Design the removable lid of a flowmeter's aluminium connection head, 3,000 a year, for outdoor use at -40 to +60 °C and IP67, taken as 1 m of water. From the head's flat shoulder, which reaches out to 63 mm radius, rise a land of 116.8 mm diameter with a 3 mm O-ring centred 4 mm up in a groove of 112.4 mm floor diameter, then an external M115 x 1.5 thread from 11 to 18.9 mm, on a neck that ends at 20 mm. A clamp on the head must lock the lid at whatever angle it stops: its nose reaches in to 63.0 mm from the axis, 3.5 mm above the shoulder, and presses down with about 500 N, while other pipes may run 83 mm above the shoulder.

**Casting.** A solid blank of 129 x 51 mm weighs 1.8 kg, and over half would be turned away, so I die cast the cover in A380. Its outside narrows towards the crown and needs no slides. Only the rim, seal bore and thread are turned.

**Seal.** The 117 mm bore squeezes the O-ring from 3 to 2.3 mm, or 23%. Its mouth opens to 119 mm, wider than the ring's free 118.4 mm. The thread starts 9 mm up, so it never crosses the ring.

**Stop and lock.** The rim lands on the shoulder before the thread runs out. A bead 3.5 mm high runs all round, so the clamp finds it at any angle.

**Crown.** It is 3 mm thick in the middle. Under 1 m of water it sees about 1.24 x 0.01 x (55.5/3)² = 4 MPa.

**Opening.** Eight flutes give grip, and four slots take a bar. Lifting the 51 mm cover off the 20 mm neck takes 71 mm of the 83 available.

CAD program (FreeCAD, mm):

```python
"""Cover."""

import math

import FreeCAD as App
import Part
from FreeCAD import Vector

RELIEF_W = 3
LEAD_IN = 2  # length of the cone that takes the O-ring in
COVER_THREAD_R = 57.5
SEAL_BORE_R = 58.5
SEAL_LAND_H = 8
COVER_H = 51
BEAD_R, BEAD_H, BAND_R, BAND_H = 64.5, 3.5, 62.8, 16
GRIP_R, CROWN_R, CROWN_RISE, FLUTES, FLUTE_W, FLUTE_DEPTH = 61.5, 60.5, 2.5, 8, 23, 1.2
DISH_R, DISH_DEPTH, SLOT_W, SLOT_DEPTH = 39, 5, 10, 4.2
CEILING, COVER_ROOM_R, COVER_THREAD_END = 43, 56, 21

ORIGIN, UP = Vector(0, 0, 0), Vector(0, 0, 1)


def section(*corners):
    """A closed outline through corners (u, v) or (u, v, radius)."""
    points = [Vector(corner[0], 0, corner[1]) for corner in corners]
    bends = []  # start, middle and end of each corner's arc
    for i, corner in enumerate(corners):
        p = points[i]
        if len(corner) == 2:
            bends.append((p, p, p))
            continue
        radius = corner[2]
        back = (points[i - 1] - p).normalize()
        ahead = (points[(i + 1) % len(points)] - p).normalize()
        half = back.getAngle(ahead) / 2
        bends.append((p + back * (radius / math.tan(half)),
                      p + (back + ahead).normalize() * (radius / math.sin(half) - radius),
                      p + ahead * (radius / math.tan(half))))
    edges = []
    for i, (start, middle, end) in enumerate(bends):
        edges.append(Part.makeLine(bends[i - 1][2], start))
        if len(corners[i]) == 3:
            edges.append(Part.Arc(start, middle, end).toShape())
    return Part.Face(Part.Wire(edges))


def pocket_outline(z, inset):
    """The outline of the pocket between +x and +y at height z, drawn in by inset."""
    radius = 3 - inset
    # the corner arcs are centred on these two circles, at this distance from the x and y axes
    inner, outer, side = DISH_R + 3 + 3, COVER_ROOM_R - 2.5 - 3, (SLOT_W + 7) / 2 + 3
    a, b = math.degrees(math.asin(side / inner)), math.degrees(math.asin(side / outer))
    u, v = math.sqrt(inner**2 - side**2), math.sqrt(outer**2 - side**2)
    axis = Vector(0, 0, z)
    return Part.Wire([
        Part.makeLine(Vector(u, side - radius, z), Vector(v, side - radius, z)),
        Part.makeCircle(radius, Vector(v, side, z), UP, -90, b),
        Part.makeCircle(outer + radius, axis, UP, b, 90 - b),
        Part.makeCircle(radius, Vector(side, v, z), UP, 90 - b, 180),
        Part.makeLine(Vector(side - radius, v, z), Vector(side - radius, u, z)),
        Part.makeCircle(radius, Vector(side, u, z), UP, 180, 270 - a),
        Part.makeCircle(inner - radius, axis, UP, a, 90 - a),
        Part.makeCircle(radius, Vector(u, side, z), UP, 180 + a, 270),
    ])


COVER_MOUTH = [(SEAL_BORE_R + 1, 0), (SEAL_BORE_R, LEAD_IN), (SEAL_BORE_R, SEAL_LAND_H)]

# flute: a leaning trapezoidal prism, hollowed by the cone of the flute's floor
wide = (FLUTE_W + 8) / 2
narrow = wide - 6 / math.tan(math.radians(40))
x0, x1 = GRIP_R - 1 - 3, GRIP_R - 1 + 3
trapezoid = Part.makePolygon([Vector(x0, -narrow, BAND_H), Vector(x1, -wide, BAND_H), Vector(x1, wide, BAND_H),
                              Vector(x0, narrow, BAND_H), Vector(x0, -narrow, BAND_H)])
flute = Part.Face(trapezoid).extrude(Vector(CROWN_R - GRIP_R, 0, COVER_H - BAND_H))
floor = Part.makeCone(GRIP_R - FLUTE_DEPTH, CROWN_R - FLUTE_DEPTH, COVER_H - BAND_H, Vector(0, 0, BAND_H))
flute = flute.cut(floor.rotated(ORIGIN, UP, 90))

# cover
dish, slot, relief_top = COVER_H - DISH_DEPTH, COVER_H - SLOT_DEPTH, COVER_THREAD_END + RELIEF_W
cover = section((BEAD_R, 0), (BEAD_R - 0.15, BEAD_H), (BAND_R, BEAD_H), (BAND_R - 0.3, BAND_H, 0.6), (GRIP_R, BAND_H),
                (CROWN_R, COVER_H - CROWN_RISE, 2.5), (DISH_R + 3, COVER_H, 1.5), (DISH_R, dish, 1.5), (0, dish),
                (0, CEILING), (COVER_ROOM_R - 0.5, CEILING, 1.5), (COVER_ROOM_R, relief_top),
                (COVER_THREAD_R + 0.2, relief_top), (COVER_THREAD_R + 0.2, COVER_THREAD_END),
                (COVER_THREAD_R, COVER_THREAD_END), (COVER_THREAD_R, SEAL_LAND_H + 1),
                *COVER_MOUTH[::-1]).revolve(ORIGIN, UP, 360)
for i in range(FLUTES):
    cover = cover.cut(flute.rotated(ORIGIN, UP, -90 / FLUTES + i * 360 / FLUTES))

# slots for a bar that loosens the cover
bar = section((-SLOT_W / 2, slot, 1.5), (SLOT_W / 2, slot, 1.5), (SLOT_W / 2 + 2, COVER_H), (-SLOT_W / 2 - 2, COVER_H))
bar = bar.extrude(Vector(0, 2 * BEAD_R, 0)).translated(Vector(0, -BEAD_R, 0))
for angle in (0, 90):
    cover = cover.cut(bar.rotated(ORIGIN, UP, angle))

# the crown is cored out between the slots
pocket_top = CEILING + SLOT_DEPTH
pocket = Part.makeLoft([pocket_outline(CEILING, 0),
                        pocket_outline(pocket_top, SLOT_DEPTH * math.tan(math.radians(20)))], True, True)
pocket = pocket.makeFillet(1, [e for e in pocket.Edges if e.CenterOfMass.z > pocket_top - 0.01])
for angle in (0, 90, 180, 270):
    cover = cover.cut(pocket.rotated(ORIGIN, UP, angle))

result = cover.removeSplitter()
Part.show(result)
```
